Each leg of a small drawing robot is lengthened by a screw that a motor turns through a slipping clutch.

Heights are from the upper face of the housing's fixed floor, up toward the motor.

- The floor is 2 mm thick with a 6.4 mm hole. Above it is a pocket 9.3 mm across and 1.8 mm deep, closed by a second floor, 1.8 mm thick, with the same hole. This floor can lift by 0.2 mm, and then ends at 3.8 mm. The screw is put in from above, before the second floor.
- Thrust: 25 N, up and down, carried by these floors.
- Nut: thread 6 mm, lead 1.5 mm, 5 mm long. It travels between 2–7 mm and 42–47 mm below the datum.
- Clutch: two flat sprung jaws, 4.96 mm apart, grip from 4.5 to 6.5 mm. Beyond them the slot widens to 5.9 mm; it keeps this width up to 12.4 mm, and its round root ends at 15.3 mm. At 0.04 N m they must ride over the screw, alike both ways, each spreading by 0.4 mm.
- Up to 250 rpm; 3 a year.

The thrust has to reach the floors both ways, so the screw carries a flange, 9 mm across and 1.5 mm thick. It floats by 0.3 mm in the pocket, or 0.5 mm with the second floor lifted. The ring outside the 6.4 mm hole is 31 mm², so 25 N presses with 0.8 N/mm².

The clutch wants flats that spread the jaws evenly. A hexagon of 5 mm across flats measures 5.77 mm over its corners and opens each jaw by 0.4 mm; a square would open them by about 1 mm. The jaws need only its first 5 mm. It is 10.3 mm long because it also drives the blank while the thread is cut.

The thread is 45 mm long and ends 48 mm below the floor, so the nut is full at its outer stop. Between thread and flange a 4 mm neck, thinner than the thread's root, lets the tool run out. It carries 25 / 12.6 = 2 N/mm².

Free-cutting steel turns cleanly at this size and is blackened afterwards.

The model, in CadQuery:

```python
"""Lead screw."""

import math
import cadquery as cq

LEAD_IN = 0.3
STROKE_IN = 10
STROKE_OUT = 30
SCREW_D = 6
BARREL_FLOOR = 2
FRONT_L = 29.3
FRONT_FLOOR = 2.5
SNAP_PLAY = 0.2  # of the housing's snapped-on ends, along the axis
NUT_L = 10
NUT_AT = FRONT_FLOOR - FRONT_L - SNAP_PLAY + STROKE_OUT
SCREW_TIP, SCREW_THREAD, SCREW_NECK = -23, 45, 4
FLANGE_D = 9
FLANGE_T = 1.5
HEX_AF = 5
HEX_L = 10.3
FLANGE_AT = NUT_AT + NUT_L + STROKE_IN + BARREL_FLOOR


def make_lead_screw():
    """From its tip at z = 0 up: thread, neck, thrust flange and hexagon; the floor's upper face, the brief's datum, is at z = 48"""
    flange = FLANGE_AT - SCREW_TIP
    top = flange + FLANGE_T + HEX_L
    screw = (
        cq.Workplane("XY")
        .circle(SCREW_D / 2)
        .extrude(SCREW_THREAD)
        .faces(">Z")
        .workplane()
        .circle(SCREW_NECK / 2)
        .extrude(flange - SCREW_THREAD)
        .faces(">Z")
        .workplane()
        .circle(FLANGE_D / 2)
        .extrude(FLANGE_T)
    )
    hexagon = (
        cq.Workplane("XY", origin=(0, 0, flange + FLANGE_T))
        .polygon(6, HEX_AF / math.cos(math.pi / 6))
        .extrude(HEX_L)
    )
    lead_in = (
        cq.Workplane("XZ")
        .polyline([(HEX_AF / 2 - LEAD_IN, top), (HEX_AF / 2 - LEAD_IN + 1, top - 1), (HEX_AF, top)])
        .close()
        .revolve(360, (0, 0, 0), (0, 1, 0))
    )
    return screw.union(hexagon).cut(lead_in)


result = make_lead_screw()
```
